Each folding arm of a quadcopter begins with a short tube that joins the body's clamp to the hinge. Along the arm, counted from the craft's centre, the clamp's 30 mm bore runs from 173 to 233 mm, with a 4 mm dowel standing up from below at 177 mm to within 12 mm of the axis; the hinge's 30.15 mm socket runs from 254 mm to its floor at 291 mm and has upright 3.3 mm rivet holes at 273 mm. A rotor at 600 mm lifts with 118 N, the arm's leads pass inside in a 10 mm sleeve, and the cost must stay low at 480 pieces a year.

The tube bends most at the clamp's mouth: 118 N x 367 mm = 43 N m. Phenolic laminate tube is cheap, and bears about 100 MPa in bending. With 30 mm outside and a 3 mm wall its section modulus is 1,565 mm³, so it sees 28 MPa there, and 29 at the rivet holes. The 24 mm bore leaves ample room for the leads.

It is sawn to 124 mm, from the socket's floor to 6 mm behind the clamp, so that both grips are used over their full length.

A 3.3 mm hole passes through both walls, 106 mm from the inner end, for the hinge's rivets. The dowel's hole, 10 mm from that end, goes through the lower wall only. At 4.1 mm it leaves 0.05 mm of play each way at a radius of 15 mm, which sets the arm's roll to 0.2°. All holes are drilled in one jig, since their angle to each other sets how level the motor stands.

The part in CadQuery (millimetres):

```python
"""Stub tube; x runs outward from its inner end, 167 mm from the craft's centre, and z points up."""

import cadquery as cq

TUBE_D = 30
STUB_WALL = 3
STUB_FROM = 167
HINGE_R = 307
CLAMP_R = (177, 197, 217)
DOWEL_R = CLAMP_R[0]
DOWEL_HOLE = 4.1
RIVET_IN = 19
POP_HOLE = 3.3
INNER_MOUTH = -53
INNER_SEAT = -16
Z = cq.Vector(0, 0, 1)

STUB_LENGTH = HINGE_R + INNER_SEAT - STUB_FROM
STUB_HOLES = [(HINGE_R + INNER_MOUTH + RIVET_IN - STUB_FROM, Z)]


def drilled_tube(d, wall, length, cross_holes, hole):
    """A tube along x, with holes through both walls at (distance, direction)."""
    tube = cq.Workplane("YZ").circle(d / 2).circle(d / 2 - wall).extrude(length)
    for x, along in cross_holes:
        plane = cq.Plane(origin=(x, 0, 0), normal=along)
        tube = tube.cut(cq.Workplane(plane).circle(hole / 2).extrude(d / 2, both=True))
    return tube


def make_stub_tube():
    tube = drilled_tube(TUBE_D, STUB_WALL, STUB_LENGTH, STUB_HOLES, POP_HOLE)
    dowel_hole = (
        cq.Workplane("XY", origin=(DOWEL_R - STUB_FROM, 0, 0))
        .circle(DOWEL_HOLE / 2)
        .extrude(-TUBE_D)
    )
    return tube.cut(dowel_hole)


result = make_stub_tube()
```
